- Job: hold a furnace sample in view, standing on a flat hearth or hanging in a steel plate.
- Datum: the plate's top face, on the axis of its hole. The hole is plain, 21.5 mm across cold and about 21.8 mm hot; the plate is 3 mm thick, with holes at 30 mm pitch.
- The body enters from above and stays loose as the plate cools.
- Tongs with 2 mm tips grip the outside above the datum.
- Brim volume at least 6 mL; a 4 mL charge must stay visible below the plate.
- Height up to 40 mm, empty mass up to 12 g.
- Charge 0.2 N. Empty, it stands on a 15° slope.
- 950 °C for hours, heating at 150 K a minute; washed in 25% hydrochloric acid.
- 2,000 a year, without moulds.

Clear view at 950 °C and acid washing lead to fused quartz. Without moulds, it is flame-worked from stock tube on a glass lathe.

A 20 mm tube leaves 1.5 mm of play in the cold hole. With a 2 mm wall and 35 mm height it holds 6.6 mL and weighs about 10 g.

A 25 mm ring, gathered from the tube, overlaps the cold hole by 1.75 mm a side and clears its neighbours. It is 3.5 mm thick with a round edge, and 0.75 mm fillets avoid a notch at the thickest glass. Its middle sits 6 mm below the lip: that leaves 2.8 mm of straight neck for the tongs and keeps the plate above the charge.

The 4 mm heel guides the body into the hole and leaves a 12 mm flat, enough to stand on a slope of about 18°. A 2 mm inside corner keeps the section even. The closing pip rises inside, so the underside stays flat. The lip is fire-polished to 0.7 mm radii.

The part in CadQuery (millimetres):

```python
"""Crucible. Flat-bottomed cup with a round-edged ring under the lip, standing on z = 0."""

import cadquery as cq

BODY_D = 20
WALL = 2
FLOOR = WALL  # as thick as the wall
HEIGHT = 35
HEEL_R = 4  # also leads the body into its holder
LIP_R = 0.7  # fire-polished edges
PIP_D = 3  # left in the middle of the floor where the tube is pulled shut
PIP_H = 0.4  # raised on the inside, so that the cup stands flat
RING_D = 25
RING_T = 3.5  # solid, with the bore plain behind it
RING_DROP = 6  # from the lip to the middle of the ring
BODY_R = BODY_D / 2
BORE_R = BODY_R - WALL
INNER_HEEL_R = HEEL_R - WALL
RING_R = RING_D / 2
BEAD_R = RING_T / 2
BLEND_R = RING_R - BEAD_R - BODY_R  # from the bead into the wall, above and below
RING_Z = HEIGHT - RING_DROP
RING_UNDER = RING_Z - BEAD_R
RING_TOP = RING_Z + BEAD_R
PIP_R = ((PIP_D / 2) ** 2 + PIP_H**2) / (2 * PIP_H)  # of its spherical surface

# Body with its round heel
body = cq.Workplane("XY").circle(BODY_R).extrude(HEIGHT).faces("<Z").edges().fillet(HEEL_R)

# Flange ring, blended into the wall
ring = (
    cq.Workplane("XZ")
    .moveTo(BODY_R, RING_UNDER - BLEND_R)
    .radiusArc((BODY_R + BLEND_R, RING_UNDER), BLEND_R)
    .threePointArc((RING_R, RING_Z), (BODY_R + BLEND_R, RING_TOP))
    .radiusArc((BODY_R, RING_TOP + BLEND_R), BLEND_R)
    .close()
    .revolve(360, (0, 0), (0, 1))
)

# Bore
bore = (
    cq.Workplane("XY", origin=(0, 0, FLOOR))
    .circle(BORE_R)
    .extrude(HEIGHT)
    .faces("<Z")
    .edges()
    .fillet(INNER_HEEL_R)
)
crucible = body.union(ring).cut(bore)

# Lip
crucible = crucible.faces(">Z").edges().fillet(LIP_R)

# Pip
pip = (
    cq.Workplane("XZ")
    .moveTo(0, FLOOR)
    .lineTo(0, FLOOR + PIP_H)
    .radiusArc((PIP_D / 2, FLOOR), PIP_R)
    .close()
    .revolve(360, (0, 0), (0, 1))
)

result = crucible.union(pip)
```
